A toothed belt drives an aircraft's propeller from a steel pulley on the engine shaft, and this part keeps the belt from walking off the pulley's open end. The rim is 80 mm across and the belt's back runs at 84.6 mm. The pulley has a 28 mm bore with a keyway, and its end face has eight M4 threads on a 56 mm circle. An M20 nut, 30 mm across flats, tightens against this part to about 30 kN and clamps the pulley through it. The shaft turns at 8,000 rpm. Six a year are enough.

Two jobs meet in one disc: a fence for the belt and a washer for the nut. It is laser-cut from 6061-T6 plate, its small holes are drilled, and it is tumbled so that no sharp edge meets the belt or a hand.

The diameter is 90 mm, which stands 2.7 mm above the belt's back all round.

The thickness comes from the nut. Its 30 mm flats barely overlap the 28 mm bore, and the keyway cuts into what is left, so the disc must carry the clamp load outward. At 5 mm, 30,000 / (π × 28 × 5) = 68 MPa in shear. The centre hole is 20.5 mm, to pass the thread and keep the disc near centre.

Eight 4.5 mm holes take the M4 screws, which hold the disc to the pulley independently of the nut.

CAD program (FreeCAD, mm):

```python
"""Pulley flange."""

import math
import FreeCAD as App
import Part
from FreeCAD import Vector

CLEAR = {3: 3.4, 4: 4.5, 5: 5.5, 6: 6.6, 8: 9, 10: 11}


def way(degrees):
    return Vector(math.cos(math.radians(degrees)), math.sin(math.radians(degrees)), 0)


def circle_of(radius, count, first=0):
    return [way(first + 360 * k / count) * radius for k in range(count)]


FLANGE_SCREWS = circle_of(28, 8, 22.5)
thickness = 5
holes = [([Vector(0, 0, 0)], 20.5), (FLANGE_SCREWS, CLEAR[4])]

part = Part.makeCylinder(45, thickness)
for points, diameter in holes:
    part = part.cut([Part.makeCylinder(diameter / 2, thickness, p) for p in points])

result = part
Part.show(result)
```
